Design the body that everything in a small servo is fixed to. Datum: centre of the underside, z up, x towards the output; mm. Outside 19.8×8.2 between seams at z 5.0 and 12.4. Top case: mouth 18.6×7.0, 1.8 deep; 5.2 wide end loops reach z 7.0 and catch at z 8.8 with 32 N. Bottom cover: mouth 18.4×6.8, side windows at x 1.4 and 7.45, top edge z 4.14; lead notch 2.7 wide. On y 0: motor, 6.0×10, x -2.575, front z 11.6; steel pin, 0.8×10, x 1.4, top z 19.5; potentiometer, 6.0×2.5, x 5.6, top z 10.5, key at 45°, 1.0 shaft with a 1.8 collar that can rise to z 11.05. Gears 6.8 across rest at z 11.75 (pin) and 12.6 (shaft, 40 N). Board top z 1.6, corners notched beyond x 7.7, y 2.75. Lead: three 0.8 cores, z 2.0. Damp air; 200,000 yearly.

Nearly every interface lies along z, so one PA6 moulding can hold them all, with slides only for the snaps.

A 1.1 mm deck separates the gears from the sensor. The motor's pocket closes to 6.02 mm at the top to centre the can, and a bridge stops its front at z 11.6. The potentiometer's pocket has 0.1 mm of play for glue.

The pin's hole is 0.78 mm, a press fit, and ends 0.1 mm below the pin to take up scatter in its length. The shaft runs in a 1.02 mm bore. Round it a horseshoe of 1.3 mm radius carries the 40 N; it is open on the side where the lower gear's wheel passes.

Each end barb has a square catch, 2.4 x 0.45 mm, so 32 N gives 30 MPa. Six lips, 0.1 mm oversize, press into the cover, and four hooks hold it. Two posts seat the board, and their pegs locate its notches. A tongue ends at z 2.275 to squeeze the lead.

CAD program (build123d, mm):

```python
"""Middle case."""

import math
from build123d import *

LENGTH = 19.8
WIDTH = 8.2
SEAM_Z = 5.0
EAR_Z = 12.4
CORNER = 1.3
EDGE = 0.2
OUTPUT_X = 5.6
DRAFT = 0.5
WALL, LOWER_WALL = 0.6, 0.7
CASE_GRIP, PIN_GRIP = 0.1, 0.02  # tight fits, across both sides
PLAY = 0.02
SEAT_PLAY, CLEAR = 0.1, 0.15  # in glued seats and slots, and between pieces that pass each other
CHAMFER, LEAD_IN, BORE_LEAD_IN = 0.3, 0.15, 0.1  # lead-ins, as large as each wall allows
LIP_HIGH, SPIGOT_HIGH, SPIGOT_RIM, SEAT_CORNER = 1.7, 1.8, 0.9, 0.5
LIP_X, LIP_Y, LIP_WIDTH = 7.0, 1.7, 1.4  # where the four corner lips end, and the width of the two between them
SNAP_RAMP = 30
SNAP_LAND = 0.15
LATCH_WIDTH, LATCH_Z, LATCH_BAR = 5.2, 8.8, 1.8  # the top case's two loops: width, height of their catch, and the bar under it
BARB_WIDTH, BARB_HIGH = 2.4, 0.45  # on the middle case's end walls
HOOK_WIDTH, HOOK_HIGH = 0.9, 0.3  # in the bottom cover's windows
HOOK_Z = SEAM_Z - LIP_HIGH + LEAD_IN + HOOK_HIGH / math.tan(math.radians(SNAP_RAMP)) + SNAP_LAND
SPIGOT_X, RIB_INSET = LENGTH / 2 - WALL + CASE_GRIP / 2, LOWER_WALL + WALL
UNDER_DECK_Z = 10.5
DECK_Z = 11.6
WHEEL_ROOM_R = 3.55
RIM_GAP = 3.2
MOTOR_SLEEVE, POT_SLEEVE, SLEEVE_TIE = 4.2, 2.0, 4.6
PEG_Z = 0.75
MESHES = [
    (9, 44, 0.15, 20, 0.4, 0.9, 1.0),
    (12, 44, 0.15, 20, 0.25, 1.05, 0.9),
    (10, 32, 0.2, 20, 0.6, 0.8, 1.2),
    (8, 20, 0.3, 22.5, 0.25, 0.95, 0.95),
]
FACES = [0.6, 1.25, 1.9, 2.45]  # of the four wheels
WHEEL_GAP = 0.25
THRUST_R, THRUST_ANGLE = 1.3, 230  # the horseshoe that carries the second gear, and through its hub the output
CENTRES = [module * (pinion + wheel) / 2 for pinion, wheel, module, *_ in MESHES]
WHEEL_Z = [DECK_Z + CLEAR + sum(FACES[:k]) + k * WHEEL_GAP for k in range(4)]
PIN_X = OUTPUT_X - CENTRES[3]
MOTOR_X = PIN_X - CENTRES[0]
HOOK_X = (PIN_X, LIP_X + HOOK_WIDTH / 2)  # in the middle, and beside the lead's clamp
PIN_D = 0.8
PIN_Z = 9.4
PIN_BOSS_D = 2.0
PINION_ROOM_D = 2.6
MOTOR_D = 6.0
MOTOR_LENGTH = 10.0
MOTOR_Z = DECK_Z
POT_D = 6.0
POT_COLLAR_D, POT_COLLAR_HIGH, POT_FLOAT = 1.8, 0.15, 0.2  # its shaft floats further each way than the gears can, so it takes no thrust
POT_KEY_WIDTH, POT_KEY_HIGH, POT_KEY_ANGLE = 0.8, 0.3, 45
POT_SHAFT_D = 1.0
BOARD_WIDTH = 6.4
BOARD_NOTCH_X, BOARD_NOTCH_Y, BOARD_NOTCH_R, BOARD_PLAY = 7.7, 2.75, 0.5, 0.05  # its two corners at the lead's end are cut out for the pegs
BOARD_TOP_Z = MOTOR_Z - MOTOR_LENGTH
CORE_D = 0.8
LEAD_Z = BOARD_TOP_Z + CORE_D / 2
NOTCH_WIDTH, LEAD_PINCH = 2.7, 0.25
NOTCH_Z, TONGUE_Z = (LEAD_Z + side * (CORE_D - LEAD_PINCH) / 2 for side in (-1, 1))
UP = (Align.CENTER, Align.CENTER, Align.MIN)
DOWN = (Align.CENTER, Align.CENTER, Align.MAX)


def level(z):
    return Plane.XY.offset(z)


def polar(radius, angle):
    return radius * math.cos(angle), radius * math.sin(angle)


def edges_at(part, z):
    """The edges that lie level at that height."""
    return ShapeList(e for e in part.edges() if all(abs(e.position_at(t).Z - z) < 1e-3 for t in (0, 0.5, 1)))


def rims(part, z, radius):
    """The round edges of that radius at that height."""
    return [e for e in edges_at(part, z).filter_by(GeomType.CIRCLE) if abs(e.radius - radius) < 1e-3]


def case_outline(inset=0.0):
    """The section of the lower case, or a line that far inside it."""
    with BuildSketch() as outline:
        RectangleRounded(LENGTH - 2 * inset, WIDTH - 2 * inset, CORNER - inset)
    return outline.sketch


def seat_outline(inset=0.0):
    """The mouth of the top case, or a line that far inside it."""
    with BuildSketch() as outline:
        RectangleRounded(LENGTH - 2 * (WALL + inset), WIDTH - 2 * (WALL + inset), max(SEAT_CORNER - inset, EDGE))
    return outline.sketch


def side_bays(inset):
    """The rectangles between the ribs of the middle case's side walls, that far inside its outline."""
    with BuildSketch() as bays:
        for start, end in [(-LIP_X, PIN_X - LIP_WIDTH / 2), (PIN_X + LIP_WIDTH / 2, LIP_X)]:
            with Locations(((start + end) / 2, 0)):
                Rectangle(end - start, WIDTH - 2 * inset)
    return bays.sketch


def end_bays(inset):
    """The same between the ribs of its end walls."""
    with BuildSketch() as bays:
        Rectangle(LENGTH - 2 * inset, 2 * LIP_Y)
    return bays.sketch


def board_notches(inset=0.0):
    """What is cut out of the board's two corners, or a line that far inside it."""
    with BuildSketch() as notches:
        with Locations((BOARD_NOTCH_X + inset, BOARD_NOTCH_Y + inset)):
            RectangleRounded(BOARD_WIDTH, BOARD_WIDTH, BOARD_NOTCH_R - inset, align=(Align.MIN, Align.MIN))
        mirror(about=Plane.XZ)
    return notches.sketch


def sector(inner, outer, half_angle):
    """Part of a ring, symmetric about +x."""
    with BuildSketch() as ring:
        Circle(outer)
        Circle(inner, mode=Mode.SUBTRACT)
        Polygon((0, 0), *[polar(2 * outer, math.radians(half_angle) * k / 2) for k in range(-2, 3)], align=None, mode=Mode.INTERSECT)
    return ring.sketch


def barb(plane, face, catch_z, high, wide, ramp_way):
    """A barb on a wall that lies at `face` along the plane's x: a square catch, and a ramp above (1) or below (-1) it."""
    land_z = catch_z + ramp_way * SNAP_LAND
    foot_z = land_z + ramp_way * high / math.tan(math.radians(SNAP_RAMP))
    with BuildPart() as snap:
        with BuildSketch(plane):
            with BuildLine():
                Polyline((face, catch_z), (face + high, catch_z), (face + high, land_z), (face, foot_z), close=True)
            make_face()
        extrude(amount=wide / 2, both=True)
    return snap.part


def latch_recess(deep):
    """The room for a loop, from its floor in the middle case's end wall outward."""
    with BuildPart() as recess:
        with Locations((SPIGOT_X, 0, EAR_Z)):
            Box(deep, LATCH_WIDTH + 2 * SEAT_PLAY, EAR_Z - LATCH_Z + LATCH_BAR + CLEAR, align=(Align.MIN, Align.CENTER, Align.MAX))
    return recess.part


def pot_sleeve():
    """The potentiometer's seat with its keyway, tied to the walls, and the web that carries the gear pin."""
    pot_r = (POT_D + SEAT_PLAY) / 2
    with BuildPart() as sleeve:
        with BuildSketch(level(UNDER_DECK_Z)):
            with Locations((OUTPUT_X, 0)):
                Circle(pot_r + WALL)
                Rectangle(SLEEVE_TIE, WIDTH - LOWER_WALL)
                Rectangle(pot_r + WALL, POT_D, align=(Align.MIN, Align.CENTER))
            with Locations((PIN_X, 0)):
                Rectangle(CENTRES[3], PIN_BOSS_D)
        extrude(amount=-POT_SLEEVE)
        with Locations(Location((OUTPUT_X, 0, UNDER_DECK_Z), POT_KEY_ANGLE)):
            Cylinder(pot_r, POT_SLEEVE, align=DOWN, mode=Mode.SUBTRACT)
            Box(pot_r + POT_KEY_HIGH, POT_KEY_WIDTH + SEAT_PLAY, POT_SLEEVE, align=(Align.MIN, Align.CENTER, Align.MAX), mode=Mode.SUBTRACT)
        chamfer(sleeve.faces().sort_by(Axis.Z)[0].inner_wires()[0].edges(), LEAD_IN)
    return sleeve.part


def board_posts():
    """Two posts that end on the board's top; a peg of each runs on through its notch."""
    root_z, ramp = SEAM_Z - LIP_HIGH + LEAD_IN, (WALL - SEAT_PLAY) / 2
    peg_y = BOARD_NOTCH_Y + BOARD_PLAY
    with BuildPart() as posts:
        with BuildSketch(level(root_z)):
            add(case_outline(LOWER_WALL - CASE_GRIP / 2 + LEAD_IN))
            add(board_notches(BOARD_PLAY), mode=Mode.INTERSECT)
        extrude(amount=PEG_Z - root_z)
        with BuildSketch(Plane.YZ):
            with Locations((0, PEG_Z)):
                Trapezoid(2 * (peg_y + ramp), ramp / math.tan(math.radians(SNAP_RAMP)), 90 - SNAP_RAMP, align=(Align.CENTER, Align.MIN))
        extrude(amount=LENGTH, mode=Mode.SUBTRACT)
        with BuildSketch(level(root_z)):
            with Locations((LENGTH / 2 - RIB_INSET, 0)):
                Rectangle(WALL - SEAT_PLAY, 2 * peg_y, align=(Align.MIN, Align.CENTER))
            add(end_bays(0), mode=Mode.SUBTRACT)
        extrude(amount=BOARD_TOP_Z - root_z)
    return posts.part


motor_r, pin_r = (MOTOR_D + PLAY) / 2, (PIN_D - PIN_GRIP) / 2
bridge_x, spigot_top = PIN_X - WHEEL_ROOM_R, EAR_Z + SPIGOT_HIGH
collar_room = POT_COLLAR_HIGH + 2 * POT_FLOAT
with BuildPart() as case:
    extrude(level(SEAM_Z) * case_outline(), amount=EAR_Z - SEAM_Z, taper=DRAFT)
    # Spigot for the top case
    extrude(level(EAR_Z) * seat_outline(-CASE_GRIP / 2), amount=SPIGOT_HIGH)
    chamfer(case.edges().group_by(Axis.Z)[-1], CHAMFER)
    # A recess and a barb in each end wall for its latches
    add(latch_recess(WALL), mode=Mode.SUBTRACT)
    mirror(latch_recess(WALL), about=Plane.YZ, mode=Mode.SUBTRACT)
    end_barb = barb(Plane.XZ, SPIGOT_X, LATCH_Z, BARB_HIGH, BARB_WIDTH, 1)
    add(end_barb)
    mirror(end_barb, about=Plane.YZ)
    # Inside the spigot's rim, a bridge over the motor and the deck under the gears; the rim gives way to the wheels
    extrude(level(DECK_Z + WALL) * seat_outline(SPIGOT_RIM), amount=spigot_top - DECK_Z, mode=Mode.SUBTRACT)
    with BuildSketch(level(DECK_Z)):
        add(seat_outline(SPIGOT_RIM))
        with Locations((bridge_x, 0)):
            Rectangle(bridge_x - MOTOR_X + motor_r + LOWER_WALL, WIDTH, align=(Align.MAX, Align.CENTER), mode=Mode.SUBTRACT)
        with Locations((MOTOR_X, 0)):
            Circle(PINION_ROOM_D / 2)
        with Locations((PIN_X, 0)):
            Circle(WHEEL_ROOM_R)
    extrude(amount=spigot_top - DECK_Z, mode=Mode.SUBTRACT)
    with BuildSketch(level(EAR_Z)):
        with Locations((OUTPUT_X, 0)):
            Circle(WHEEL_ROOM_R)
            Rectangle(WIDTH, RIM_GAP)
        with Locations(((PIN_X + OUTPUT_X) / 2, 0)):
            Rectangle(CENTRES[3] + RIM_GAP, WIDTH)
    extrude(amount=SPIGOT_HIGH, mode=Mode.SUBTRACT)
    # Room under the deck: it leaves a rib in each corner and one on each side wall, and the end walls step in behind the latches
    with BuildSketch(level(SEAM_Z)):
        RectangleRounded(LENGTH - 2 * RIB_INSET, WIDTH - 2 * RIB_INSET, EDGE)
    extrude(amount=UNDER_DECK_Z - SEAM_Z, taper=DRAFT, mode=Mode.SUBTRACT)
    extrude(level(SEAM_Z) * side_bays(LOWER_WALL), amount=UNDER_DECK_Z - SEAM_Z, taper=DRAFT, mode=Mode.SUBTRACT)
    extrude(level(SEAM_Z) * end_bays(RIB_INSET - CLEAR), amount=UNDER_DECK_Z - SEAM_Z, taper=DRAFT, mode=Mode.SUBTRACT)
    extrude(level(SEAM_Z) * end_bays(LOWER_WALL), amount=LATCH_Z - LATCH_BAR - CLEAR - LOWER_WALL - SEAM_Z, taper=DRAFT, mode=Mode.SUBTRACT)
    # The ribs run on as six lips that press into the bottom cover; four of them hook into it
    with BuildSketch(level(SEAM_Z)):
        add(case_outline(LOWER_WALL - CASE_GRIP / 2))
        RectangleRounded(LENGTH - 2 * RIB_INSET, WIDTH - 2 * RIB_INSET, EDGE, mode=Mode.SUBTRACT)
        add(side_bays(0), mode=Mode.SUBTRACT)
        add(end_bays(0), mode=Mode.SUBTRACT)
    extrude(amount=-LIP_HIGH)
    chamfer(case.edges().group_by(Axis.Z)[0], LEAD_IN)
    for x in HOOK_X:
        hook = barb(Plane.YZ.offset(x), WIDTH / 2 - LOWER_WALL + CASE_GRIP / 2, HOOK_Z, HOOK_HIGH, HOOK_WIDTH, -1)
        add(hook)
        mirror(hook, about=Plane.XZ)
    # The two lips at the lead's end reach on down, and seat and clock the board
    add(board_posts())
    # Tongue that fills the cover's notch and clamps the lead
    with BuildSketch(level(SEAM_Z)):
        with Locations((LENGTH / 2, 0)):
            Rectangle(LOWER_WALL, NOTCH_WIDTH - 2 * SEAT_PLAY, align=(Align.MAX, Align.CENTER))
    extrude(amount=TONGUE_Z - SEAM_Z, taper=DRAFT)
    fillet(edges_at(case, TONGUE_Z).filter_by(Axis.Y), BORE_LEAD_IN)
    # Sleeve of the motor, tied to both side walls, and that of the potentiometer
    with BuildSketch(level(UNDER_DECK_Z)) as sleeve:
        with Locations((MOTOR_X, 0)):
            Circle(motor_r + LOWER_WALL)
            Rectangle(SLEEVE_TIE, WIDTH - LOWER_WALL)
        fillet([v for v in sleeve.vertices() if motor_r / 2 < abs(v.Y) < motor_r], WALL)
    extrude(amount=-MOTOR_SLEEVE, taper=DRAFT)
    add(pot_sleeve())
    # Motor's seat: its close top centres the can, and the bridge stops it flush with the deck
    with BuildSketch(level(MOTOR_Z)):
        with Locations((MOTOR_X, 0)):
            Circle(motor_r)
    extrude(amount=UNDER_DECK_Z - MOTOR_SLEEVE - MOTOR_Z, taper=-DRAFT, mode=Mode.SUBTRACT)
    chamfer([e for e in edges_at(case, UNDER_DECK_Z - MOTOR_SLEEVE) if e.is_closed], CHAMFER)
    # Thrust faces of the first and second gear; the second is cut back for the first one's wheel
    with Locations((PIN_X, 0, DECK_Z)):
        Cylinder(PIN_D, WHEEL_Z[0] - DECK_Z, align=UP)
    with BuildSketch(level(DECK_Z)):
        with Locations((OUTPUT_X, 0)):
            add(sector(POT_SHAFT_D / 4, THRUST_R, THRUST_ANGLE / 2))
    extrude(amount=WHEEL_Z[1] - DECK_Z)
    # Lower bearing of the output, with room for the shaft's collar; the potentiometer centres itself on the shaft before its glue sets
    with Locations((OUTPUT_X, 0, UNDER_DECK_Z)):
        Cylinder(POT_COLLAR_D / 2 + CLEAR, collar_room, align=UP, mode=Mode.SUBTRACT)
        Cylinder((POT_SHAFT_D + PLAY) / 2, WHEEL_Z[1] - UNDER_DECK_Z, align=UP, mode=Mode.SUBTRACT)
    chamfer(rims(case, UNDER_DECK_Z + collar_room, (POT_SHAFT_D + PLAY) / 2), BORE_LEAD_IN)
    # Blind hole of the gear pin
    with Locations((PIN_X, 0, PIN_Z)):
        Cylinder(pin_r, WHEEL_Z[0] - PIN_Z, align=UP, mode=Mode.SUBTRACT)
    chamfer(rims(case, WHEEL_Z[0], pin_r), BORE_LEAD_IN)

result = case.part
```
